Design the guard that sits over one rotor of a small indoor quadcopter. Four go on each craft, so 800,000 a year, and one piece must fit all four corners, two of which are mirror images.

Take the rotor axis and the top face of the duct as datum. The duct wall there runs from 19.3 to 20.3 mm radius. Three lugs, 2.6 across, stand round it at 21.3 radius, 120° apart, their tops 0.7 below the datum. Above each top the duct wall is cut back to 1.4 mm round the lug's centre. One has a 1.3 hole, 1.7 deep. The other two pass 1.2 x 4.5 thread-forming screws from below, with the heads seated 2.4 below the datum.

The propeller sweeps 18.1 radius up to 2 mm above the datum, and its 7 mm hub rises to 3.5. On one side of the plain-holed lug, from 4° to 94°, a cover's edge stands at 21.1 radius. Stay under 16 mm high.

It must keep ceilings and walls off the blades, take a 3 N press on its middle, and survive a 0.6 J fall.

Falls matter more here than stiffness, so the cage is polypropylene, injection moulded in a plain two-part mould.

The bore carries on the duct's 19.3 mm. The rim flares to 20.8 mm, which leaves 0.3 mm to the cover's edge. Six spokes rise steeply, kink and run level to a ring 9.8 mm above the duct, well clear of the hub. They are 1.1 mm wide and 1.3 mm deep in the level part. A 3 N press spread over six puts 0.5 N × 13.5 mm on each at the ring; on about 0.28 mm³ that is 24 MPa, under polypropylene's yield of about 30. The fall is to be tested.

A 1.1 mm pin enters the plain hole, and pilots in the other two lugs give the screws 2.45 mm of full thread, two diameters. The layout is symmetric about the pin, so one piece serves both hands.

CAD program (CadQuery, mm):

```python
"""Cage."""

import math
import cadquery as cq

LEAST_DRAFT = 0.7
WALL = 0.8
SCREW_L = 4.5
SCREW_CLEAR_D = 1.4
SCREW_PILOT_D, SCREW_LEAD_IN = 0.95, 0.15
DUCT_R, DUCT_WALL = 19.3, 1
DUCT_OUT_R = DUCT_R + DUCT_WALL
DUCT_Z1 = 23.9
LUG_R = 21.3
LUG_D = 2.6
LUG_BLEND = 0.8
LUG_Z = DUCT_Z1 - 0.7  # the lugs part below the rims, so that the screws have 2.45 of full thread, two diameters
PIN_D = 1.1
PIN_L = 1.6
RIM_R, RIM_Z, RIM_BAND, CAGE_ROUND = 20.8, 26.7, 1, 0.3
RING_R0, RING_R1, CAGE_Z = 4.75, 5.8, 33.7
SPOKES, SPOKE_W, SPOKE_H, SPOKE_BLEND, KNEE_R = 6, 1.1, 1.3, 0.7, 13  # SPOKE_H is the depth of the level part; the steep part is about 1.2 deep


def tan(degrees):
    return math.tan(math.radians(degrees))


def polar(r, degrees, z=0):
    return cq.Vector(r * math.cos(math.radians(degrees)), r * math.sin(math.radians(degrees)), z)


def turned(part, degrees):
    """The part, turned about the rotor's axis."""
    return part.rotate((0, 0, 0), (0, 0, 1), degrees)


def both_sides(half):
    return [*half, *((-x, y) for x, y in reversed(half))]


def from_axis(edge):
    """Distance of the edge's centre from the rotor's axis."""
    return math.hypot(edge.Center().x, edge.Center().y)


def pilot_hole(depth):
    """For a screw that comes from +z: a pilot with a lead-in."""
    mouth = SCREW_PILOT_D / 2 + min(depth, SCREW_L) / 2 * tan(LEAST_DRAFT)
    pilot = cq.Solid.makeCone(mouth - depth * tan(LEAST_DRAFT), mouth, depth, cq.Vector(0, 0, -depth))
    lead_in = cq.Solid.makeCone(SCREW_PILOT_D / 2, SCREW_CLEAR_D / 2, SCREW_LEAD_IN, cq.Vector(0, 0, -SCREW_LEAD_IN))
    return cq.Workplane(obj=pilot).union(cq.Workplane(obj=lead_in))


def spoke_line():
    """The spoke's upper and lower edge as (r, z), ring to rim."""
    upper = [(RING_R1 + 1, CAGE_Z), (KNEE_R, CAGE_Z), (RIM_R - 0.7, RIM_Z + 1.1), (RIM_R - 0.25, RIM_Z - 0.45)]
    lower = [(RING_R1 + 1, CAGE_Z - SPOKE_H), (KNEE_R - 0.4, CAGE_Z - SPOKE_H), (DUCT_R + 0.02, RIM_Z + 0.2), (DUCT_R + 0.02, RIM_Z - 0.45)]
    return upper, lower


def spoke():
    """On +x: kinked, with rounded upper edges, on a flared foot."""
    upper, lower = spoke_line()
    one = cq.Workplane("XZ").polyline([*upper, *reversed(lower)]).close().extrude(SPOKE_W / 2, both=True)
    for (x, z), radius in ((upper[1], 1.5), (upper[2], 1), (lower[1], 1)):
        one = one.edges("|Y").edges(cq.selectors.NearestToPointSelector((x, 0, z))).fillet(radius)
    one = one.faces(">Z").edges("|X").fillet(CAGE_ROUND)

    half = SPOKE_W / 2 - 0.02
    foot = (
        cq.Workplane("YZ", origin=(DUCT_R + 0.15, 0, 0))
        .polyline(both_sides([
            (half + 2 * SPOKE_BLEND, upper[3][1]),
            (half + 2 * SPOKE_BLEND, RIM_Z),
            (half, RIM_Z),
            (half, RIM_Z + SPOKE_BLEND + 0.1),
        ]))
        .close()
        .extrude(WALL - 0.3)
        .edges("|X")
        .filter(lambda e: abs(e.Center().z - RIM_Z) < 0.01 and abs(e.Center().y) < SPOKE_W / 2)
        .fillet(SPOKE_BLEND)
    )
    return one.union(foot)


def centre_ring(first):
    """Blended into the spokes, of which the first lies at this angle."""
    reach = spoke_line()[0][0][0]
    level = cq.Workplane("XY", origin=(0, 0, CAGE_Z - SPOKE_H))
    ring = level.circle(RING_R1).extrude(SPOKE_H)
    bar = level.rect(2 * reach, SPOKE_W).extrude(SPOKE_H)
    for k in range(SPOKES // 2):
        ring = ring.union(turned(bar, k * 360 / SPOKES))
    ring = (
        ring.edges("|Z")
        .filter(lambda e: abs(from_axis(e) - RING_R1) < 0.01)
        .fillet(SPOKE_BLEND)
        .faces(">Z")
        .workplane(origin=(0, 0, CAGE_Z))
        .hole(2 * RING_R0)
        .faces(">Z")
        .edges()
        .filter(lambda e: from_axis(e) < reach - 0.01)
        .fillet(CAGE_ROUND)
    )
    return turned(ring, first)


def make_cage():
    """About the rotor's axis, with the duct's top face, the datum, at z = 23.9; the pin lies on +x."""
    first = 180 / SPOKES
    # Rim with its three lugs
    cage = (
        cq.Workplane("XY", origin=(0, 0, RIM_Z - RIM_BAND))
        .circle(RIM_R)
        .extrude(RIM_BAND)
        .polarArray(LUG_R, 0, 360, 3)
        .circle(LUG_D / 2)
        .extrude(RIM_BAND)
        .edges("|Z")
        .filter(lambda e: abs(from_axis(e) - RIM_R) < 0.01)
        .fillet(LUG_BLEND)
        .faces(">Z")
        .edges()
        .fillet(CAGE_ROUND)
        .faces(">Z")
        .workplane(origin=(0, 0, RIM_Z))
        .hole(2 * DUCT_R)
    )
    skirt = (
        cq.Workplane("XZ")
        .polyline([(DUCT_R, DUCT_Z1), (DUCT_OUT_R, DUCT_Z1), (RIM_R, RIM_Z - RIM_BAND), (DUCT_R, RIM_Z - RIM_BAND)])
        .close()
        .revolve(360, (0, 0, 0), (0, 1, 0))
    )
    lugs = (
        cq.Workplane("XY", origin=(0, 0, LUG_Z))
        .polarArray(LUG_R, 0, 360, 3)
        .circle(LUG_D / 2)
        .extrude(RIM_Z - RIM_BAND - LUG_Z)
    )
    cage = cage.union(skirt).union(lugs).union(centre_ring(first))
    one = spoke()
    for k in range(SPOKES):
        cage = cage.union(turned(one, first + k * 360 / SPOKES))
    # A pin on +x, and two pilot holes
    cage = cage.union(cq.Workplane("XY", origin=(LUG_R, 0, LUG_Z)).circle(PIN_D / 2).extrude(-PIN_L))
    hole = pilot_hole(RIM_Z - LUG_Z - 0.4).rotate((0, 0, 0), (1, 0, 0), 180)
    for angle in (120, 240):
        cage = cage.cut(hole.translate(polar(LUG_R, angle, LUG_Z)))
    return cage.faces("<Z").edges().chamfer(0.3)


result = make_cage()
```
